This is the visible front of an outdoor stainless keypad, in reach of rain, sun and vandals. Origin at the centre of its front, y up, sizes in mm.
- Fills a 103×120 bay; a gasket bears on its outer 5 mm
- Lit key borders, 14.4 square with 2.8 corner radii, come through it at x −19, 0, 19 and y 18, 1.5, −15, −31.5
- Two lights, 8.1×2.8, come through at (±19, 34)
- A chassis 101.4×118.4 stands behind it, front at depth 1.6, joined by a 1 mm adhesive seal
- The chassis's sides must be hidden to at least depth 5; spring clips at y ±32.7 spread outwards from depth 6
- A 150 N push, backed by the chassis
- Under 80 g; 20,000 a year

A flat plate would leave the chassis's sides in view, so I draw a shallow cup from 0.6 mm 316 sheet, which stands up to weather. It weighs about 56 g. The skirt ends at depth 5.7 mm: past the 5 mm to be hidden, and short of the spreading clips.

Drawing sets the radii. The bottom edge is 1.8 mm outside, or two thicknesses inside, and the corners are 3 mm.

Key openings are 14.8 mm square, which leaves 0.2 mm round each border. The webs between rows are then 1.7 mm, nearly three thicknesses, enough to pierce cleanly. Openings are pierced after the draw so that it can't distort them, with the burrs inwards. The face is then brushed and passivated.

The part in CadQuery (millimetres):

```python
"""Faceplate."""

import cadquery as cq

WIDTH, HEIGHT, CORNER_R = 103, 120, 3
SHEET, SKIRT, EDGE_R = 0.6, 5.7, 1.8
COLUMNS, ROWS, PITCH_X, PITCH_Y, TOP_ROW = 3, 4, 19, 16.5, 18
OPENING, OPENING_R = 14.8, 3
WINDOW_W, WINDOW_H, WINDOW_R, WINDOW_Y = 8.5, 3.2, 0.8, 34
KEYS = [((1 - column) * PITCH_X, TOP_ROW - row * PITCH_Y) for row in range(ROWS) for column in range(COLUMNS)]
WINDOWS = [(PITCH_X, WINDOW_Y), (-PITCH_X, WINDOW_Y)]


def make_tray(width, height, corner_r, edge_r, deep):
    """The solid that a drawn cup encloses, with its bottom on z = 0."""
    return (
        cq.Workplane("XY")
        .box(width, height, deep, centered=(True, True, False))
        .edges("|Z")
        .fillet(corner_r)
        .faces("<Z")
        .edges()
        .fillet(edge_r)
    )


plate = make_tray(WIDTH, HEIGHT, CORNER_R, EDGE_R, SKIRT).faces(">Z").shell(-SHEET)

openings = (
    cq.Workplane("XY")
    .pushPoints(KEYS)
    .rect(OPENING, OPENING)
    .extrude(SHEET)
    .edges("|Z")
    .fillet(OPENING_R)
)
windows = (
    cq.Workplane("XY")
    .pushPoints(WINDOWS)
    .rect(WINDOW_W, WINDOW_H)
    .extrude(SHEET)
    .edges("|Z")
    .fillet(WINDOW_R)
)

result = plate.cut(openings).cut(windows)
```
